A mower's blade disc hangs on its motor shaft by this hub, at 2,800 rpm and up to 0.26 N m; if a blade is lost, about 15 N of unbalance pulls sideways. From the face on which the disc seats, z up toward the motor, the 8 mm shaft ends at z 0 and has a flat 3 mm from its axis and an M4 thread in its end. The disc is 3 mm thick there, lies below z 0, and has a 14.1 mm bore and three 4.5 mm holes on a 14.5 mm radius, 120° apart. The motor's pilot, 25 mm across, ends at z 14.5, and its screw heads, on a 19 mm radius, reach down to z 10.8. Wet grass gets at it, and 20,000 are needed a year.

At 2,800 rpm the disc must run true, so bore, seat and spigot are turned in one chucking. Aluminium 6061-T6 cuts fast and resists wet grass.

The flange is 38 mm across and 5 mm thick, which gives the disc a wide seat and leaves 5.8 mm under the motor's screw heads. A 14 mm spigot, 3 mm deep, centres the disc; three M4 threads in the flange hold it.

The shaft's end seats on the floor of the bore. An M4 screw through that floor clamps the hub on the shaft, so it cannot drop. A second M4 screw presses on the flat at z 8.5 and, with the clamped end, holds the torque of 0.26 N m. The boss round it is 20 mm across and ends at z 13.5, 1 mm below the motor's pilot.

The model, in build123d:

```python
"""Blade hub."""

import math
from build123d import *

M4_CLEAR = 4.5
DISC_SCREW_R = 14.5
HUB_FLANGE, HUB_BOSS, HUB_SPIGOT, HUB_CHAMFER, SET_SCREW_Z, SPINDLE_D = (38, 5), (20, 13.5), (14, 3), 0.5, 8.5, 8  # diameter and height
UP = (Align.CENTER, Align.CENTER, Align.MIN)
CUT = Mode.SUBTRACT


def outline(corners, inset=0, z=0):
    """A closed outline through corners (x, y) or (x, y, radius), drawn in by inset."""
    points = [Vector(c[0], c[1], z) for c in corners]
    sense = math.copysign(1, sum(a.X * b.Y - b.X * a.Y for a, b in zip(points, points[1:] + points[:1])))
    runs = []
    for k, p in enumerate(points):
        u, v = (p - points[k - 1]).normalized(), (points[(k + 1) % len(points)] - p).normalized()
        p += Vector(-u.Y - v.Y, u.X + v.X) * (sense * inset / (1 + u.dot(v)))
        if len(corners[k]) > 2 and corners[k][2]:
            r = max(corners[k][2] - inset * sense * math.copysign(1, u.cross(v).Z), 0.2)
            half = math.acos(u.dot(v)) / 2
            runs.append([p - u * r * math.tan(half), p + (v - u).normalized() * r * (1 / math.cos(half) - 1), p + v * r * math.tan(half)])
        else:
            runs.append([p])
    edges = []
    for run, following in zip(runs, runs[1:] + runs[:1]):
        if len(run) > 1:
            edges.append(Edge.make_three_point_arc(*run))
        edges.append(Edge.make_line(run[-1], following[0]))
    return Wire(edges)


def sketch(corners, plane=Plane.XY, inset=0):
    return plane * Face(outline(corners, inset))


def section(*corners):
    """Half the section of a round piece: corners (r, z) or (r, z, radius)."""
    return sketch(corners, Plane.XZ)


def hub_profile():
    """(r, z) of the blade hub, from the face on which the disc seats."""
    (flange, t), (boss, top), (spigot, deep), c = HUB_FLANGE, HUB_BOSS, HUB_SPIGOT, HUB_CHAMFER
    return [(M4_CLEAR / 2, -deep), (spigot / 2 - c, -deep), (spigot / 2, c - deep), (spigot / 2, 0), (flange / 2 - c, 0), (flange / 2, c), (flange / 2, t - c), (flange / 2 - c, t), (boss / 2, t), (boss / 2, top - c), (boss / 2 - c, top),
            (SPINDLE_D / 2 + 0.4, top), (SPINDLE_D / 2, top - 0.4), (SPINDLE_D / 2, 0), (M4_CLEAR / 2, 0)]


with BuildPart() as hub:
    revolve(section(*hub_profile()), Axis.Z)
    with PolarLocations(DISC_SCREW_R, 3, 60):
        Hole(2)  # M4, for the disc
    with Locations(Plane.YZ.offset(SPINDLE_D / 2 - 1)):
        with Locations((0, SET_SCREW_Z)):
            Cylinder(2, HUB_BOSS[0], align=UP, mode=CUT)  # M4 set screw on the shaft's flat

result = hub.part
```
